Needed: the rear retainer of a C19 outlet. It holds three contacts in their housing against a plug pushed in with 60 N, and keeps each one in line.

Datum: outlet centre, on the housing's rear edge.
- Housing outline 28.8 x 36.6, radius 5. The retainer must pass through the same panel hole.
- Two housing hooks, 8 wide and 1 thick, outer faces at x = ±12.4, barbs 0.5 outward, catching 2.05 behind the datum.
- Contacts at (-4, ±7) and (4, 0). Each has a U-shaped bridge that ends at the datum: 3.0 wide inside, its closed end 5.2 from the centre inside and 5.8 outside, along y.
- From each bridge two flat tails run to the rear, 0.6 thick and 3.6 apart between centres. They lean sideways, up to 5.5 from the centre.
- In half the outlets the contacts are turned by 180 degrees. One retainer must suit both.

240 V, 45 °C air, 16,000 a year.

Because the contacts may face either way, everything round them is symmetrical. Each contact gets two slits, 1.0 x 11.2, which let its leaning tails pass on either side as the plate goes on from behind.

The web left between two slits is 2.6 wide, and the closed end of the bridge rests on it. A third of the push, 20 N, on about 1.5 mm² is 13 MPa, which glass-filled nylon carries easily.

On that web a peg, 10.2 x 2.0 and 1.5 high, stands up inside the bridge. It ends 0.1 short of the closed end, whichever way that points, and so locates the contact.

The plate is 2 thick and leaves 0.05 under the hooks' barbs. Windows of 1.75 x 8.2 let the hooks flex. The outline is the housing's drawn in by 0.3.

It is flame-retardant PA6-GF30 from a two-part mould, parted at the front face, with no undercuts.

CAD program (FreeCAD, mm):

```python
"""C19 insert."""

import math

import FreeCAD as App
import Part
from FreeCAD import Vector

SHELL = (28.8, 36.6, 5)
GROOVE = (26.8, 34.6, 4)
PIN_XS = [-4, 4, -4]
LEAF = 5.4  # width, along y, of the contact's two leaves, which grip the plug's pin
C13_ROW, C19_ROW = 18.5, 21.2
CONTACT_PLAY = 0.1
ARM_W = 8
INSERT_T, PEG_H, WINDOW_SLIT = 2, 1.5, 1
HOOK_T = 1
HOOK_BARB = 0.5
HOOK_PLAY = 0.05
LEAF_T = 0.6
LEAF_R = 1.2
BRIDGE_NECK = 1.3
BUS_D = 2.8
BUS_PITCH = 7
EARTH = 1
FORK = BUS_D + 0.2
EYE_W, EYE_X = 5.6, C19_ROW - C13_ROW

# At the busbars' pitch.
contact_places = [(x, BUS_PITCH * (EARTH - pin)) for pin, x in enumerate(PIN_XS)]
contact_reach = LEAF / 2 + BRIDGE_NECK + LEAF_R + LEAF_T
hook_x = GROOVE[0] / 2 - 1


def tapered(centres, radius, height, taper=2):
    """Solid from z = 0 to height, rounded about the centres (counterclockwise), narrowing away from z = 0."""
    sweep = 360 / len(centres)
    end_radius = radius - abs(height) * math.tan(math.radians(taper))
    wires = []
    for z, r in ((0, radius), (height, end_radius)):
        arcs = [
            Part.makeCircle(r, Vector(x, y, z), Vector(0, 0, 1), i * sweep, (i + 1) * sweep)
            for i, (x, y) in enumerate(centres)
        ]
        edges = []
        for arc, following in zip(arcs, arcs[1:] + arcs[:1]):
            edges += [arc, Part.makeLine(arc.Vertexes[-1].Point, following.Vertexes[0].Point)]
        wires.append(Part.Wire(edges))
    return Part.makeLoft(wires, True, True)


def window(x, y, width, length):
    """Box through the plate, centred on x, y."""
    return Part.makeBox(width, length, INSERT_T, Vector(x - width / 2, y - length / 2, -INSERT_T))


# the plate narrows downwards
corner_r = SHELL[2] - 0.3
corner_x = (SHELL[0] - 0.6) / 2 - corner_r
corner_y = (SHELL[1] - 0.6) / 2 - corner_r
plate = tapered(
    [(corner_x, corner_y), (-corner_x, corner_y), (-corner_x, -corner_y), (corner_x, -corner_y)],
    corner_r,
    -INSERT_T,
)

hook_windows = [
    window(
        side * (2 * hook_x + HOOK_PLAY - HOOK_T - HOOK_BARB - 0.2) / 2,
        0,
        HOOK_PLAY + HOOK_T + HOOK_BARB + 0.2,
        ARM_W + 2 * CONTACT_PLAY,
    )
    for side in (-1, 1)
]

slits = [
    window(x + side * (FORK + LEAF_T) / 2, y, WINDOW_SLIT, 2 * (EYE_X + CONTACT_PLAY) + EYE_W)
    for x, y in contact_places
    for side in (-1, 1)
]

# a peg inside each bridge locates the contact, whichever way round it is
peg_r = (FORK + LEAF_T - WINDOW_SLIT - 0.6) / 2
peg_y = contact_reach - LEAF_T - CONTACT_PLAY - peg_r
pegs = [tapered([(x, y + peg_y), (x, y - peg_y)], peg_r, PEG_H) for x, y in contact_places]

result = plate.cut(hook_windows + slits).fuse(pegs).removeSplitter()
Part.show(result)
```
